At 4,500 a year, three to each actuator, this idler gear runs between a 12-tooth sun (shift +0.4) and a 78-tooth internal ring (shift -0.4), both of module 0.5 and 20°. Its axis lies 11.25 mm from the sun's. It turns on a caged set of needles, 7 mm across and 6.8 mm wide, on a 4 mm pin, between two hard washers of 9 mm diameter that stand 7.2 mm apart. At peak each mesh pushes with 207 N, so the needles carry 415 N. The gear makes 567 rpm in grease, reverses often, and must add little lost motion.

Centre distance and ring fix 33 teeth; a shift of -0.4 balances the sun's +0.4 and keeps the axis at 11.25 mm.

The needles run directly in the bore, because a separate outer race would add a part and its run-out. That calls for a hard surface: 16MnCr5, turned, hobbed on its bore and case hardened, with the bore and both faces ground afterwards.

The bore is 7.01 mm, tolerance G6. It gives the needles a little play to turn, and no more, because this play shows as lost motion at the output. Between bore and tooth roots 3.9 mm of steel remains.

The face is 7 mm wide and leaves 0.2 mm of end play between the washers. Each tooth is thinned by 0.014 mm for backlash. The tips reach 17.1 mm diameter, and neighbouring planets, 19.5 mm apart, clear each other by 2.4 mm. Small chamfers at both ends of the bore lead in the cage.

CAD program (build123d, mm):

```python
"""Planet."""

import math
from build123d import *

POINT = math.tan(math.radians(20))  # height of a 140 degree drill point over its radius
MODULE, PRESSURE_ANGLE = 0.5, 20
PLANET_TEETH = 33
SHIFT = 0.4  # plus on the sun, minus on planets and ring
BACKLASH = 0.014  # off each tooth: with the needles' play, 10 to 15 minutes of arc at the output
PLANET_W = 7
CAGE_D = 7
PLANET_BORE_D = CAGE_D + 0.01  # G6: the needles have 0.005 to 0.02 of play
FROM_REAR = Rot(180, 0, 0)


def polar(radius, angle):
    return radius * math.cos(math.radians(angle)), radius * math.sin(math.radians(angle))


def section(corners):
    """Half the section of a round piece, in the XZ plane."""
    with BuildSketch(Plane.XZ) as half:
        Polygon(*[corner[:2] for corner in corners], align=None)
        for r, z, kind, size in (corner for corner in corners if len(corner) > 2):
            (chamfer if kind == "C" else fillet)(half.vertices().sort_by_distance((r, z, 0))[0], size)
    return half.sketch


def hole(d, depth, mouth=None, pilot=None, beyond=0):
    """A hole along +z, with a 90 degree mouth; a pilot drill may run on beyond it and leave its point."""
    top = [(mouth / 2, 0), (d / 2, (mouth - d) / 2)] if mouth else [(d / 2, 0)]
    end = [(pilot / 2, depth), (pilot / 2, depth + beyond), (0, depth + beyond + POINT * pilot / 2)] if pilot else [(0, depth)]
    with BuildPart() as cutter:
        revolve(section([(0, 0), *top, (d / 2, depth), *end]))
    return cutter.part


def drill(cutter, places, z=0, from_rear=False):
    with Locations([Pos(x, y, z) * (FROM_REAR if from_rear else Rot()) for x, y in places]):
        add(cutter, mode=Mode.SUBTRACT)


def flank(teeth, shift, thinned, root, tip):
    """Radius and half angle of an involute tooth, from root to tip."""
    alpha, pitch = math.radians(PRESSURE_ANGLE), MODULE * teeth / 2
    base = pitch * math.cos(alpha)
    at_base = (math.pi / 2 + 2 * shift * math.tan(alpha)) / teeth - thinned / 2 / pitch + math.tan(alpha) - alpha
    low, high = (math.sqrt(max((r / base) ** 2 - 1, 0)) for r in (root, tip))
    rolls = [low + (high - low) * math.sqrt(k / 4) for k in range(5)]
    return [(base * math.hypot(1, roll), math.degrees(at_base - roll + math.atan(roll))) for roll in rolls]


def gear(teeth, shift, thinned, root, tip):
    """The outline of a spur gear, with a tooth on +x."""
    side, step = flank(teeth, shift, thinned, root, tip), 360 / teeth
    (start, foot), (_, land) = side[0], side[-1]
    with BuildLine() as tooth:
        for way in (-1, 1):
            Spline([polar(r, way * a) for r, a in side])
            if start > root + 1e-6:
                Line(polar(root, way * foot), polar(start, way * foot))
        ThreePointArc(polar(tip, -land), (tip, 0), polar(tip, land))
        ThreePointArc(polar(root, foot), polar(root, step / 2), polar(root, step - foot))
    with BuildSketch() as outline:
        make_face([edge.rotate(Axis.Z, k * step) for k in range(teeth) for edge in tooth.edges()])
    return outline.sketch


def spur_gear(teeth, shift):
    return gear(teeth, shift, BACKLASH, MODULE * (teeth / 2 - 1.25 + shift), MODULE * (teeth / 2 + 1 + shift))


with BuildPart() as planet:
    extrude(spur_gear(PLANET_TEETH, -SHIFT), PLANET_W, dir=(0, 0, 1))
    drill(hole(PLANET_BORE_D, PLANET_W, CAGE_D + 0.4), [(0, 0)])
    drill(hole(PLANET_BORE_D, PLANET_W, CAGE_D + 0.4), [(0, 0)], PLANET_W, from_rear=True)

result = planet.part
```
